- Datum: rear face and roll axis.
- Rear: hollow steel shaft, Ø80 spigot, twelve M6 on Ø103.
- Front: bend axis 593 mm ahead, square to the roll axis. A wrist body 106 mm wide turns there on two 72 mm bearings, and needs 110 mm of free radius.
- Two 60 mm square motors, 132 and 112 mm long, lie side by side at ±45 mm, flanges 410 mm ahead. Each drives a gear set beside the wrist.
- The gears run in oil; motors and cables stay dry. Cables enter from the rear and need room for two loose turns, up to a rubber bush, Ø40 and 14 mm long, that holds them 176 mm ahead.
- Loads: up to 1,170 N m bending and 180 N m twist.
- It hangs far out on a robot arm, so weight counts.
- Gear and bearing positions must hold to hundredths.
- 1,500 a year.

This is a light hollow beam that is also a gear housing, so it is an A356 sand casting round one core.

- The rear is a tube of Ø124 with 6 mm walls: 1,170 N m / 62,600 mm³ = 19 MPa. Its Ø112 bore takes the loose cable turns.
- The front is a fork with 110 mm between the cheeks, which leaves 2 mm each side of the wrist body. The wall across it stands about 137 mm behind the bend axis, clear of the 110 mm swing.
- Both sides are open over the gears, and one of them over the motors too, for assembly; separate covers close them.
- Machined seats take a bulkhead that carries the motors and holds back the oil.
- Both 72 mm bearing seats are bored in one pass. The dowel holes for the gear blocks are reamed from that bore, since they set the mesh.

The model, in build123d:

```python
"""Forearm. x runs forward on the roll axis and y along the bend axis; the rear face, the brief's datum, lies at x = 242."""

import functools
import math
from collections import namedtuple
from build123d import *

Flat = namedtuple("Flat", "name way level rise beyond", defaults=(None,))
Pocket = namedtuple("Pocket", "name way level corners rise island", defaults=(None,))
Bore = namedtuple("Bore", "name way level spot d depth rise fit", defaults=(0, False))
Holes = namedtuple("Holes", "name way level spots d depth kind sink pitch", defaults=("drill", None, None))
Saddle = namedtuple("Saddle", "name way level start end half radius rise")
Groove = namedtuple("Groove", "name way level corners width")
Rebate = namedtuple("Rebate", "name way level corners rise")
Gland = namedtuple("Gland", "name way level spot bore")
WAYS = {"+X": (1, 0, 0), "-X": (-1, 0, 0), "+Y": (0, 1, 0), "-Y": (0, -1, 0), "+Z": (0, 0, 1), "-Z": (0, 0, -1)}


def polar(radius, *angles, about=(0, 0)):
    return [(about[0] + radius * math.cos(math.radians(a)), about[1] + radius * math.sin(math.radians(a))) for a in angles]


def bolt_circle(pcd, count, start=0, about=(0, 0), skip=()):
    return polar(pcd / 2, *(start + 360 * k / count for k in range(count) if k not in skip), about=about)


def oblong(u0, u1, v0, v1, radius=0):
    return [(u0, v0, radius), (u1, v0, radius), (u1, v1, radius), (u0, v1, radius)]


def both_sides(half):
    """An outline from its half at positive v, mirrored about v = 0."""
    return [(u, -v, *rest) for u, v, *rest in half] + list(reversed(half))


def grid(us, vs):
    return [(u, v) for u in us for v in vs]


def inset(corners, by):
    """The outline moved inward all round."""
    points = [Vector(c[0], c[1]) for c in corners]
    hand = math.copysign(1, sum(a.cross(b).Z for a, b in zip(points, points[1:] + points[:1])))
    moved = []
    for k, here in enumerate(points):
        a, b = (here - points[k - 1]).normalized(), (points[(k + 1) % len(points)] - here).normalized()
        there = here + Vector(-a.Y - b.Y, a.X + b.X) * (hand * by / (1 + a.dot(b)))
        moved.append((there.X, there.Y, corners[k][2] and max(corners[k][2] - math.copysign(1, hand * a.cross(b).Z) * by, 0.5)))
    return moved


def zero_mark(way, level, start, end, rise):
    """A mastering slot. At a joint's zero a gauge blade lies in the slots of both its links"""
    (u0, v0), (u1, v1), half = start, end, MARK_WIDTH / 2
    return Pocket("zero mark", way, level, oblong(u0 - half, u1 + half, v0 - half, v1 + half, half), rise)


FOREARM = 835
AXIS = (0, 0)
WRIST_CENTRE = (FOREARM, 0)
PITCH = {3: 0.5, 4: 0.7, 5: 0.8, 6: 1, 8: 1.25, 10: 1.5, 12: 1.75, 16: 2, 20: 2.5}
CLEAR = {3: 3.4, 4: 4.5, 5: 5.5, 6: 6.6, 8: 9, 10: 11, 12: 13.5, 16: 18}
LEAD_IN = 0.6
STOCK = 3
DRAFT = 2.5
SHIM = 0.5
MARK_WIDTH = 4
CORD = 2
GROOVE = 1.6
J5_BEARING = (55, 72, 9)
TUBE_START, TUBE_D, TUBE_WALL, CROTCH, CHEEK_GAP, CHEEK_R = 242, 124, 6, 696, 55, 56  # the crotch is a plain wall across the fork
THICK_SEAM = -63
SLIM_SEAM = 88
CHEEK_ROOM = 45
TROUGH_Y = 63
BEARING_TOP = 69
HYPOID_Y = 78
CROTCH_INNER = 686
BOSS_TOP = BEARING_TOP + SHIM
BOSS_R = 44
BULKHEAD_Z = 44
SEAL_RIB = (648, 664)
PAD_EDGE, PAD_HALF, PAD_END = -4, 34, 786  # the block lies on a thick pad of the cheek, level with the pinion's axis
SPINDLE_PILOT, NECK_D, NECK_X, WEB_X, WEB_D = 80, 74, TUBE_START + 8, 418, 40
BLOCK_SCREWS, BLOCK_PINS = grid((720, 756), (6,)) + grid((706, 770), (24,)), grid((704, 772), (6,))
RETAINER_SPOTS = polar(40, *(-100 + 67.5 * k for k in range(5)))
FORK_PLAN = [(405, -20, 10), (405, THICK_SEAM - 5, 10), (910, THICK_SEAM - 5, 3), (910, -CHEEK_GAP, 3), (CROTCH + 2, -CHEEK_GAP, 8),
             (CROTCH + 2, CHEEK_GAP, 12), (910, CHEEK_GAP, 4), (910, SLIM_SEAM + 5, 4), (566, SLIM_SEAM + 5, 70), (492, 46, 10)]
THICK_COVER_TAPS = Holes("thick cover screws", "-Y", THICK_SEAM, grid((422,), (-33, 33)) + grid((540, 654, 764), (-51, 51)) + polar(52, -35, 35, about=WRIST_CENTRE), 4, 10, "tap")
SLIM_COVER_TAPS = Holes("slim cover screws", "+Y", SLIM_SEAM, grid((630, 730, 814), (-51, 51)) + polar(51, 0, about=WRIST_CENTRE), 4, 9, "tap")
COVER_PINS = THICK_COVER_PINS, SLIM_COVER_PINS = [
    Holes("cover dowels", "-Y", THICK_SEAM, [(680, 51.5), (590, -51.5)], 4, 7, "ream"), Holes("cover dowels", "+Y", SLIM_SEAM, [(680, -51.5), (770, 51.5)], 4, 7, "ream")]
SPINDLE_TAPS = Holes("spindle screws", "-X", TUBE_START, bolt_circle(103, 12, 15), 6, 15, "tap")
BULKHEAD_HOLES = Holes("bulkhead screws", "+X", CROTCH - 1, grid((0,), (-16, 0, 16)), CLEAR[6], 11, sink=(12, 4))
BULKHEAD_PINS = Holes("bulkhead dowels", "+X", CROTCH, grid((0,), (-28, 28)), 4, 11, "ream", (8, 3))


def cheek_cuts(way, sign):
    """The seats of the pinion block and the bearing's retainer; the two cheeks are alike, half a turn apart."""
    def turned(spots, shift=0):
        return [(x + shift, sign * z, *rest) for x, z, *rest in spots]

    return [
        Pocket("pinion block pad", way, sign * HYPOID_Y, turned(oblong(676, FOREARM, -20, CHEEK_ROOM, 7)), SLIM_SEAM - HYPOID_Y),
        Bore("J5 boss face", way, sign * BOSS_TOP, WRIST_CENTRE, 2 * BOSS_R + 1, 0, 20),
        Pocket("ring gear room", way, sign * BOSS_TOP, oblong(PAD_END, FOREARM + 7, -CHEEK_ROOM, CHEEK_ROOM, 7), SLIM_SEAM - BOSS_TOP),
        Pocket("pinion trough", way, sign * TROUGH_Y, turned(oblong(676, 794, -CHEEK_ROOM, PAD_EDGE, 7)), SLIM_SEAM - TROUGH_Y),
        Bore("J5 pilot bore", way, sign * BOSS_TOP, WRIST_CENTRE, J5_BEARING[1] - 0.4, 16, fit=sign < 0),
        Holes("pinion block screws", way, sign * HYPOID_Y, turned(BLOCK_SCREWS), 8, 15, "tap"),
        Holes("pinion block dowels", way, sign * HYPOID_Y, turned(BLOCK_PINS), 8, 12, "ream"),
        Holes("retainer screws", way, sign * BOSS_TOP, turned(RETAINER_SPOTS, FOREARM), 4, 8.2, "tap"),
    ]


FOREARM_CUTS = [  # all machined faces, seats and holes
    Bore("rear face", "-X", TUBE_START, AXIS, TUBE_D + 16, 0, 8),
    Bore("spindle register", "-X", TUBE_START, AXIS, SPINDLE_PILOT, NECK_X - TUBE_START, fit=True),
    SPINDLE_TAPS,
    BULKHEAD_HOLES, BULKHEAD_PINS,
    Pocket("thick cover face", "-Y", THICK_SEAM, oblong(390, 910, -68, 68, 11), 19, both_sides([(670, PAD_HALF, 8), (FOREARM - 10, BOSS_R, 100), (FOREARM + BOSS_R, BOSS_R, BOSS_R)])),
    Pocket("bulkhead seat", "-Y", 18, oblong(SEAL_RIB[0] - 14, CROTCH_INNER, -BULKHEAD_Z, BULKHEAD_Z, 11), 100),
    *cheek_cuts("-Y", -1), THICK_COVER_TAPS, THICK_COVER_PINS,
    zero_mark("-Y", 1 - CHEEK_GAP, (FOREARM + CHEEK_R - 1, 0), (FOREARM + CHEEK_R + 4, 0), 9),
    Pocket("slim cover face", "+Y", SLIM_SEAM, oblong(540, 910, -68, 68, 11), 6),
    Pocket("bulkhead slot", "+Y", 16, oblong(SEAL_RIB[0] - 14, SEAL_RIB[1] + 14, -BULKHEAD_Z, BULKHEAD_Z, 11), SLIM_SEAM - 16),
    *cheek_cuts("+Y", 1), SLIM_COVER_TAPS, SLIM_COVER_PINS,
    zero_mark("+Y", TUBE_D / 2 - 3, (TUBE_START - 1, 0), (TUBE_START + 16, 0), 3),
    Bore("J5 bearing seats, in line", "+Y", BOSS_TOP, WRIST_CENTRE, J5_BEARING[1], 2 * BOSS_TOP + 1, fit=True),
]
BUSH_LENGTH = 14


def point(way, level, spot=AXIS):
    coordinates = list(spot[:2])
    coordinates.insert("XYZ".index(way[1]), level)
    return Vector(*coordinates)


def seat(way, level, spot=AXIS):
    """A place on a face, its z pointing out of the face."""
    return Plane(point(way, level, spot), x_dir=(0, 1, 0) if way[1] == "X" else (1, 0, 0), z_dir=WAYS[way]).location


def seats(holes, lift=0):
    return [seat(holes.way, holes.level, spot) * Pos(0, 0, lift) for spot in holes.spots]


def blend(before, corner, after, radius):
    """Start, middle and end of the arc that rounds a corner."""
    a, b = (before - corner).normalized(), (after - corner).normalized()
    half = math.radians(a.get_angle(b)) / 2
    leg = radius / math.tan(half)
    return corner + a * leg, corner + (a + b).normalized() * (radius / math.sin(half) - radius), corner + b * leg


def joined(arcs):
    """A face inside arcs (three points) and sharp corners (one point), joined by straight lines."""
    edges = []
    for arc, following in zip(arcs, arcs[1:] + arcs[:1]):
        if len(arc) == 3:
            edges.append(Edge.make_three_point_arc(*arc))
        if (following[0] - arc[-1]).length > 1e-6:
            edges.append(Edge.make_line(arc[-1], following[0]))
    return Face(Wire(edges))


def outline(corners, way="+Z", level=0):
    """A sketch through corners (u, v, radius), facing the given way."""
    points = [point(way, level, c) for c in corners]
    face = joined([blend(points[k - 1], p, points[(k + 1) % len(points)], c[2]) if c[2:] and c[2] else (p,) for k, (p, c) in enumerate(zip(points, corners))])
    return face if face.normal_at().dot(Vector(WAYS[way])) > 0 else outline(corners[::-1], way, level)


def drafted(sketch, height, edge=0, draft=DRAFT):
    """A boss that rises from a sketch with draft, its far edge rounded."""
    with BuildPart(mode=Mode.PRIVATE) as boss:
        extrude(sketch, height, taper=draft)
        if edge:
            fillet(boss.faces().sort_by(Axis((0, 0, 0), sketch.normal_at()))[-1].edges(), edge)
    return boss.part


def parted(corners, axis, low, high, edge=0, draft=DRAFT):
    """A body from low to high along an axis, drafted both ways from a parting at 0."""
    return drafted(outline(corners, "+" + axis), high, edge, draft) + drafted(outline(corners, "-" + axis), -low, edge, draft)


def grow(builder, boss, radius):
    """Adds a boss, blended into what is there."""
    add(boss)
    fillet(builder.edges(Select.NEW), radius)


def section(profile):
    """Half the section of a round piece, from points (diameter, z) or (diameter, z, chamfer)."""
    points = [Vector(p[0] / 2, 0, p[1]) for p in profile]
    corners = []
    for k, here in enumerate(points):
        neighbours = (points[k - 1], points[(k + 1) % len(points)])
        corners += [(here + (n - here).normalized() * profile[k][2],) for n in neighbours] if profile[k][2:] else [(here,)]
    return joined(corners)


def spun(profile, place=Location()):
    return Solid.revolve(section(profile), 360, Axis.Z).moved(place)


def rounded(corners, place=Location()):
    """A body of revolution from corners (radius, z, fillet)."""
    return Solid.revolve(outline(corners, "-Y"), 360, Axis.Z).moved(place)


def drill_size(holes):
    """Diameter and depth of the drill that opens a hole."""
    if holes.kind == "tap":
        pitch = holes.pitch or PITCH[holes.d]
        return round(holes.d - pitch + 0.01, 1), holes.depth + 3 * pitch
    return (round(holes.d - 0.2, 1), holes.depth + 1) if holes.kind == "ream" else (holes.d, holes.depth)


def cutters(cut):
    """What a machined feature takes away."""
    if isinstance(cut, Flat):
        return [Solid.extrude(outline(oblong(-1000, 1000, cut.beyond or -1000, 1000), cut.way, cut.level), Vector(WAYS[cut.way]) * (cut.rise + 1))]
    if isinstance(cut, Pocket):
        room = Solid.extrude(outline(cut.corners, cut.way, cut.level), Vector(WAYS[cut.way]) * (cut.rise + 1))
        return [room - Solid.extrude(outline(cut.island, cut.way, cut.level), Vector(WAYS[cut.way]) * (cut.rise + 1)) if cut.island else room]
    if isinstance(cut, Groove):
        return cutters(Pocket(cut.name, cut.way, cut.level, inset(cut.corners, -5), cut.width - 1, cut.corners))
    if isinstance(cut, Rebate):
        return cutters(Pocket(*cut))
    if isinstance(cut, Gland):
        return [spun(groove(cut.bore, 0, -1), seat(cut.way, cut.level, cut.spot))]
    if isinstance(cut, Saddle):
        mouth = cut.level + WAYS[cut.way][1] * (cut.rise + cut.radius)
        return [Solid.extrude(outline(oblong(cut.level, mouth, -cut.half, cut.half, cut.radius), "+X", cut.start - 1), (cut.end - cut.start + 2, 0, 0))]
    if isinstance(cut, Bore):
        mouth = [(cut.d, -LEAD_IN), (cut.d + 2 * LEAD_IN, 0), (0, 0)] if cut.fit else [(cut.d, cut.rise + 1), (0, cut.rise + 1)]
        return [spun([(0, -cut.depth), (cut.d, -cut.depth), *mouth], seat(cut.way, cut.level, cut.spot))]
    if not cut.depth:
        return [Solid.make_cylinder(cut.sink[0] / 2, cut.sink[1] + 1).moved(place) for place in seats(cut)]
    drill, depth = drill_size(cut)
    profile = [(0, -depth - drill / 2 * math.tan(math.radians(20))), (drill, -depth)]
    if cut.kind != "drill":
        profile += [(drill, -cut.depth), (cut.d, -cut.depth)]
    profile += [(cut.d, 0), (cut.sink[0], 0), (cut.sink[0], cut.sink[1] + 1), (0, cut.sink[1] + 1)] if cut.sink else [(cut.d, 0.5), (0, 0.5)]
    return [spun(profile, place) for place in seats(cut)]


def machine(cuts):
    """Cuts the listed faces, bores and holes into the part that is being built."""
    for cut in cuts:
        if not isinstance(cut, Holes):
            add(cutters(cut), mode=Mode.SUBTRACT, clean=False)
    if holes := [tool for cut in cuts if isinstance(cut, Holes) for tool in cutters(cut)]:
        add(holes, mode=Mode.SUBTRACT)


def border(faces):
    edges = [e for f in faces for e in f.edges()]
    return [e for e in edges if sum(e.is_same(other) for other in edges) == 1]


@functools.cache
def forearm_body():
    with BuildPart() as body:
        add(parted(FORK_PLAN, "Z", -CHEEK_R - 2, CHEEK_R + 2, draft=2))
        extrude(outline(both_sides([(400, 39, 0), (520, CHEEK_R, 200), (FOREARM + CHEEK_R, CHEEK_R, CHEEK_R - 3)]), "+Y", -100), 200, mode=Mode.INTERSECT)
        fillet(border(f for f in body.faces() if abs(f.normal_at().Y) < 1e-6 and (abs(f.center().Z) > 40 or f.center().X > FOREARM)), 3)
        grow(body, rounded([(0, TUBE_START - 6, 0), (TUBE_D / 2, TUBE_START - STOCK, 0), (TUBE_D / 2, 490, 600), (CHEEK_R - 2, 618, 0), (0, 618, 0)], seat("+X", 0)), 8)
        add(spun([(0, 0), (94, 0), (92, 12), (0, 14)], seat("-Y", THICK_SEAM + 3, WRIST_CENTRE)))
        add(parted(oblong(CROTCH_INNER - 2, FOREARM, THICK_SEAM + 3, -HYPOID_Y - 4, 3), "Z", -BOSS_R - STOCK, STOCK - PAD_EDGE, draft=2))
    return body.part


@functools.cache
def forearm_cores():
    with BuildPart() as core:
        room = [(436, -84, 0), (CROTCH_INNER - 2, -84, 0), (CROTCH_INNER - 2, 74, 0), (900, 74, 0), (900, 104, 0), (614, 104, 0), (614, 80, 0), (556, 80, 12), (500, 46, 20), (436, 30, 0)]
        extrude(outline(room, "+Z", -CHEEK_R), 2 * CHEEK_R)
        high = CHEEK_ROOM + 0.5
        rib = [(SEAL_RIB[0] - 3, high, 0), *((x, BULKHEAD_Z - 2, 0) for x in SEAL_RIB), (SEAL_RIB[1] + 2, high, 0)]
        extrude(outline(both_sides([(438, 32, 14), (520, high, 200), *rib, (CROTCH_INNER - 6, high, 0), (710, 41, 0), (FOREARM + 41, 41, 39)]), "+Y", -110), 220, mode=Mode.INTERSECT)
        extrude(outline(oblong(CROTCH_INNER - 2, PAD_END + STOCK, PAD_EDGE - STOCK, CHEEK_R), "-Y", HYPOID_Y + STOCK), 10, mode=Mode.SUBTRACT)
        bore = TUBE_D / 2 - TUBE_WALL
        web = [(bore, WEB_X + 3, 4), (WEB_D / 2 + 6, WEB_X + 3, 0), (WEB_D / 2 + 4, WEB_X, 0), (WEB_D / 2, WEB_X, 0)]
        web += [(r, 2 * WEB_X + BUSH_LENGTH - x, corner) for r, x, corner in web[::-1]]
        add(rounded([(0, TUBE_START - 10, 0), (NECK_D / 2, TUBE_START - 10, 0), (NECK_D / 2, TUBE_START + 22, 0), (bore, TUBE_START + 26, 8), *web, (bore, 480, 100), (42, 552, 0), (0, 552, 0)], seat("+X", 0)))
    return [core.part]


def groove(bore, level, way):
    """The section of a face groove for an O-ring, from its inner edge outward."""
    return [(bore - 0.7, level), (bore - 0.7, level + way * GROOVE), (bore + 2 * CORD + 0.7, level + way * GROOVE), (bore + 2 * CORD + 0.7, level)]


with BuildPart() as forearm:
    add(forearm_body())
    add(forearm_cores(), mode=Mode.SUBTRACT)
    machine(FOREARM_CUTS)

result = forearm.part
```
